A cell culture flask lies on this part, which covers the underside of its lowest layer. Datum: centre of the face on the shelf, z up, neck toward +y. The stack is 121 × 151 mm.

- Carry a 0.076 mm gas-permeable film over an air gap of 0.3 to 0.8 mm, open on three sides.
- Cells on the film are viewed from below, at most 4 mm above the stage. The viewing area must not rub on shelves.
- Tie to the layer above at two 6.5 mm posts at (0, ±27), and at six ribs, 2 × 1.6 mm, centred at (±59.5, ±27) and (±27, −74.5). The ribs reach 0.5 mm below the film.
- The neck end, y = 75.5, is welded to a clear polystyrene plate, whose 118.2 mm wide weld grid starts at z = 2.24 and needs locating sideways.
- A 32 × 72.5 mm label goes underneath, centred at (−36.5, 27.5).
- Pressure: 0.06 bar, or 103 N, with threefold margin.
- 4 to 37 °C, ethanol wipes, gamma. 500,000 a year.

The part must be clear, flat and weldable to polystyrene, so it is injection moulded in medical polystyrene. The plate is 2 mm thick, as it has pressure on one side only. A 0.5 mm foot round the edge keeps the viewing face off the shelf, and a 16 mm break at the neck end opens the recess to air. With a 0.5 mm air gap, the cells sit 3.1 mm above the stage.

Staggered bumps 4.5 mm apart carry the film. Ring bosses meet the two posts, and notches with 0.1 mm of play take the six ribs. Standoffs at the grooves and corners hold the gap and give more places to weld against prying. A full-width bar shuts the gap at the neck end. The two tapered tongues there are meant to flank the weld grid, but as drawn they end at z = 2.04, 0.2 mm below it, and locate nothing. Before the part is made, they must run on up to z = 3, level with the top of the bar, which laps them 0.76 mm over the grid's edge.

The gate sits in a central well 0.6 mm deep on the bumped side, so its scar clears the film and the viewing face stays plain. A raised angle underneath shows where the label's corner goes.

CAD program (build123d, mm):

```python
"""Guard plate."""

from math import hypot, radians, tan
from build123d import *
from build123d import SkipClean

WIDTH = 121
LENGTH = 151
CORNER = 8
DRAFT = 1
FILM = 0.076
GAP = 0.5
OUTER_PLATE = 2  # it has pressure on one side only
RIM = 1.8
END_WALL = 2
FOOT, FOOT_VENT = 0.5, 16
SUPPORT_PITCH = 54  # of the posts, and of the grooves in both sides and the closed end
GROOVE_W, GROOVE_DEPTH, GROOVE_R, GROOVE_EDGE_R, RIB_W, RIB_OUT = 8, 2.2, 3.5, 2.5, 1.6, 2
NECK_STANDOFF = 7.5
POST_D, POST_BORE, ARM_SPAN, ARM_W = 6.5, 4.2, 11, 1
RIB_PLAY = 0.1
WELL_D = 2
WELL_DEPTH = 0.6
BUMP_D, BUMP_TAPER, BUMP_SIDES = 1.6, 30, 10
BUMP_STEP, BUMP_COLUMNS, BUMP_ROWS = 3.175, 17, 22  # counted each way from the middle
LABEL_W = 32
LABEL_L = 72.5
LABEL_X = -36.5
LABEL_Z = 103
GUIDE_L, GUIDE_W, GUIDE_H = 13, 0.8, 0.2  # a raised angle at the label's corner
GRID_W = 118.2
SEAM_RIB = 1.6
KEY_W = 1
KEY_H = 0.6
KEY_LEAD = 20
KEY_PLAY = 0.2
EDGE_R = 0.6
LEAN = tan(radians(DRAFT))
UP = (Align.CENTER, Align.CENTER, Align.MIN)
POSTS = [(0, -SUPPORT_PITCH / 2), (0, SUPPORT_PITCH / 2)]
RIBS = [*[Location((side * (WIDTH - RIB_OUT) / 2, y)) for side in (-1, 1) for _, y in POSTS],
        *[Location((x, (RIB_OUT - LENGTH) / 2), 90) for _, x in POSTS]]


def outline(inset, end):
    """Plan of a layer, drawn in by inset, with its neck end at y = end."""
    edge, base, x = WIDTH / 2 - inset, inset - LENGTH / 2, SUPPORT_PITCH / 2
    side = [(x - GROOVE_W / 2, base, GROOVE_EDGE_R), (x, base + GROOVE_DEPTH, GROOVE_R), (x + GROOVE_W / 2, base, GROOVE_EDGE_R),
            (edge, base, CORNER - inset)]
    for y in (-SUPPORT_PITCH / 2, SUPPORT_PITCH / 2):
        side += [(edge, y - GROOVE_W / 2, GROOVE_EDGE_R), (edge - GROOVE_DEPTH, y, GROOVE_R), (edge, y + GROOVE_W / 2, GROOVE_EDGE_R)]
    side.append((edge, end, EDGE_R))
    corners = side + [(-x, y, radius) for x, y, radius in reversed(side)]
    with BuildSketch() as plan:
        Polygon([(x, y) for x, y, _ in corners], align=None)
        for x, y, radius in corners:
            fillet(plan.vertices().sort_by_distance((x, y, 0))[0], radius)
    return plan.sketch


def inside_rim():
    return outline(RIM, LENGTH / 2 - END_WALL)


def layer_blank(height, rib_foot):
    """A slab of that height, with the standoffs and bosses that keep an air gap over it."""
    with BuildPart() as blank:
        extrude(outline(0, LENGTH / 2 + CORNER), height + GAP, taper=DRAFT)
        split(bisect_by=Plane.XZ.offset(-LENGTH / 2))
        # Air gap: open on three sides between the standoffs, shut by a bar at the neck end
        with BuildSketch(Plane.XY.offset(height)):
            with Locations((0, -NECK_STANDOFF)):
                Rectangle(WIDTH + 2, LENGTH)
            with Locations((-WIDTH / 2, -LENGTH / 2), (WIDTH / 2, -LENGTH / 2)):
                Rectangle(2 * CORNER, 2 * CORNER, mode=Mode.SUBTRACT)
            with Locations(RIBS):
                Rectangle(GROOVE_W, GROOVE_W, mode=Mode.SUBTRACT)
                Rectangle(RIB_OUT + 2 * RIB_PLAY, RIB_W + 2 * RIB_PLAY)
            add(inside_rim())
            with Locations(POSTS):
                Rectangle(ARM_SPAN, ARM_W, mode=Mode.SUBTRACT)
                Rectangle(ARM_W, ARM_SPAN, mode=Mode.SUBTRACT)
        extrude(amount=GAP, mode=Mode.SUBTRACT)
        with Locations((0, 0, height)), Locations(POSTS):
            Cone(POST_D / 2 + GAP, POST_D / 2, GAP, align=UP)
        # A rib in each groove, outside the film; the foot of the rib above drops into the notch over it and is spot welded there
        with BuildSketch(Plane.XY.offset(rib_foot)):
            with Locations(RIBS):
                Rectangle(RIB_OUT, RIB_W)
        extrude(amount=height - rib_foot, taper=DRAFT)
        # Two tapered tongues for the weld grid at the neck end. They end 0.2 below it, and must run on up to height + GAP
        with BuildSketch(Plane.XZ.offset(-LENGTH / 2)):
            with Locations((0, (height + GAP) / 2)), GridLocations(GRID_W + 2 * KEY_PLAY + KEY_W, 0, 2, 1):
                Rectangle(KEY_W, height + GAP + FILM - SEAM_RIB - 2 * KEY_PLAY)
        extrude(amount=-KEY_H, taper=KEY_LEAD)
    return blank.part


def dry_side(blank, height, post_floor):
    """Staggered bumps carry the next film, and leave room for the bosses. These are cored down to post_floor."""
    grid = [(i * BUMP_STEP, j * BUMP_STEP) for i in range(-BUMP_COLUMNS, BUMP_COLUMNS + 1) for j in range(-BUMP_ROWS, BUMP_ROWS + 1) if (i + j) % 2]
    with BuildPart() as bump:
        with BuildSketch():
            RegularPolygon(BUMP_D / 2, BUMP_SIDES)
        extrude(amount=GAP, taper=BUMP_TAPER)
    with BuildPart() as layer, SkipClean():
        add(blank)
        # Each row stands on a strip of its own, flush with the plate
        with Locations((0, 0, height - GAP)), GridLocations(0, BUMP_STEP, 1, 2 * BUMP_ROWS + 1):
            Box((2 * BUMP_COLUMNS + 1) * BUMP_STEP, BUMP_STEP, GAP, align=UP)
        with Locations((0, 0, height - WELL_DEPTH)):
            Cone(0, WELL_D / 2, WELL_DEPTH, align=UP, mode=Mode.SUBTRACT)
        bore = height + GAP - post_floor
        with Locations((0, 0, post_floor)), Locations(POSTS):
            Cone(POST_BORE / 2 - LEAN * bore, POST_BORE / 2, bore, align=UP, mode=Mode.SUBTRACT)
        with Locations([(x, y, height) for x, y in grid if hypot(x, abs(y) - SUPPORT_PITCH / 2) > (ARM_SPAN + BUMP_D) / 2]):
            add(bump.part)
    return layer.part


def foot_recess():
    """A vented foot round the guard plate keeps its viewing face off the shelf."""
    with BuildPart() as recess:
        with BuildSketch():
            add(inside_rim())
            with Locations((0, LENGTH / 2 - END_WALL)):
                Rectangle(FOOT_VENT, 2 * END_WALL)
        extrude(amount=FOOT)
    return recess.part


top = FOOT + OUTER_PLATE
with BuildPart() as guard:
    add(layer_blank(top, 0))
    add(foot_recess(), mode=Mode.SUBTRACT)
    with BuildSketch(Plane((LABEL_X + LABEL_W / 2 + 2 * GUIDE_W, LABEL_Z - (LENGTH + LABEL_L) / 2 - 2 * GUIDE_W, FOOT))):
        Rectangle(GUIDE_L, GUIDE_W, align=(Align.MAX, Align.MIN))
        Rectangle(GUIDE_W, GUIDE_L, align=(Align.MAX, Align.MIN))
    extrude(amount=-GUIDE_H)

result = dry_side(guard.part, top, top)
```
